Please design the piece on which a small two-legged robot stands. The robot weighs 14 N with its load, and must balance on either foot alone, on a flat table.

Take the centre of the foot bracket's screw pattern as datum, x across and y forward. The bracket is a flat plate that lies on top of this piece, with four M2 nuts at x = ±10, y = ±9. The ankle's pitch axis crosses above y = 0, and its roll axis runs 8.5 mm from the datum, on the side toward the other foot. The ankle can give 0.9 N m at its peak. When the leg leans its full 58° toward the other foot, the bracket above the roll axis comes down, between y = -10 and 10, to 7.2 mm above the table at 32 mm from the datum on that side.

The other foot's datum is 70 mm away; leave at least 5 mm between the two. Nothing may stand out below. The same piece should serve left and right: 1,200 a year.

Balance asks for as much area as the neighbour allows. I make the sole 64 mm wide, which leaves 6 mm between the feet. It reaches 66 mm forward, where the full weight needs 14 x 0.066 = 0.92 N m, about the ankle's peak; more length would be no use. The heel reaches 54 mm back.

It is laser-cut from 1.21 mm 5052-H32 aluminium and bent on a brake. A flat sheet would be springy: 14 N at the toe, 57 mm ahead of the front screws, bends it 1.3 mm. Rims 5.5 mm high, turned up along both sides, make that section about ten times as stiff. They run from 17 mm behind the datum to 54 mm ahead of it, where the bending is greatest, and clear the leaning ankle's bracket by (7.2 - 5.5) x cos 58° = 0.9 mm. The heel behind them stays flat, and bends about 0.4 mm under 14 N.

Four countersunk holes keep the screw heads out of the table's way. The outline is the same on both sides, so one piece fits either foot. The corners at toe and heel are clipped.

The part in FreeCAD (millimetres):

```python
"""Sole. The datum is x = y = 0 and the underside z = 0; y runs to the rear here, so the toe is at -y."""

import math

import FreeCAD as App
import Part
from FreeCAD import Vector

T, SOLE_T = 1.52, 1.21  # every bracket; the soles
BEND_R = T
RELIEF = 1.6
EDGE_R = 1.5
CLEAR = 2.2
SINK_D = 3.6
SOLE_W = 64
TOE = 66
TOE_W = 28
HEEL = 54
RIM_H = 5.5
RIM_FRONT = 54
RIM_REAR = 17
SOLE_HOLES = [(a * 10, b * 9) for a in (1, -1) for b in (1, -1)]


def outline(*corners):
    """Gives a polygon as a face, its normal up; a corner (x, y, r) is rounded."""
    points = [Vector(c[0], c[1], 0) for c in corners]
    arcs, ends = [], []
    for i, (point, corner) in enumerate(zip(points, corners)):
        if len(corner) > 2:
            r = corner[2]
            back = (points[i - 1] - point).normalize()
            ahead = (points[(i + 1) % len(points)] - point).normalize()
            half = back.getAngle(ahead) / 2
            inward = (back + ahead).normalize()
            first = point + back * (r / math.tan(half))
            middle = point + inward * (r / math.sin(half) - r)
            last = point + ahead * (r / math.tan(half))
            arcs.append(Part.Arc(first, middle, last).toShape())
            ends.append((first, last))
        else:
            arcs.append(None)
            ends.append((point, point))
    edges = []
    for i, arc in enumerate(arcs):
        if arc:
            edges.append(arc)
        edges.append(Part.LineSegment(ends[i][1], ends[(i + 1) % len(ends)][0]).toShape())
    return Part.Face(Part.Wire(edges))


def both_sides(*corners):
    """An outline that is symmetric about x = 0, from its right half."""
    return outline(*corners, *((-c[0], *c[1:]) for c in reversed(corners) if c[0]))


def sunk_hole(x, y):
    """The cutter of a countersunk hole through the sole, sunk from the underside."""
    hole = Part.makeCylinder(CLEAR / 2, T, Vector(x, y, 0))
    sink = Part.makeCone(SINK_D / 2, CLEAR / 2, (SINK_D - CLEAR) / 2, Vector(x, y, 0))
    return hole.fuse(sink)


side, flat = SOLE_W / 2, SOLE_W / 2 - SOLE_T - BEND_R
sole = both_sides(
    (TOE_W / 2, -TOE, 6),
    (side, -RIM_FRONT - RELIEF - 1.6, 0.8),
    (side, -RIM_FRONT - RELIEF),
    (flat, -RIM_FRONT - RELIEF),
    (flat, RIM_REAR + RELIEF),
    (side, RIM_REAR + RELIEF, 0.8),
    (side, HEEL - 3, 3),
    (TOE_W / 2, HEEL, 6),
).extrude(Vector(0, 0, SOLE_T))

# the rim on the right: the bend, then the flange that stands on it
section = Part.Face(Part.makePolygon([
    Vector(flat, -RIM_FRONT, 0),
    Vector(flat, RIM_REAR, 0),
    Vector(flat, RIM_REAR, SOLE_T),
    Vector(flat, -RIM_FRONT, SOLE_T),
    Vector(flat, -RIM_FRONT, 0),
]))
bend = section.revolve(Vector(flat, 0, SOLE_T + BEND_R), Vector(0, -1, 0), 90)

profile = both_sides(
    ((RIM_FRONT + RIM_REAR) / 2, 0),
    ((RIM_FRONT + RIM_REAR) / 2, RIM_H - SOLE_T - BEND_R, EDGE_R),
)
# x of the profile runs along y, its y along z
profile.Placement = App.Placement(
    Vector(side - SOLE_T, (RIM_REAR - RIM_FRONT) / 2, SOLE_T + BEND_R),
    App.Rotation(Vector(1, 1, 1), 120),
)
flange = profile.extrude(Vector(SOLE_T, 0, 0))

rims = [bend, flange]
rims += [s.mirror(Vector(0, 0, 0), Vector(1, 0, 0)) for s in rims]
part = sole.multiFuse(rims).removeSplitter()
for x, y in SOLE_HOLES:
    part = part.cut(sunk_hole(x, y))

result = part
Part.show(result)
```
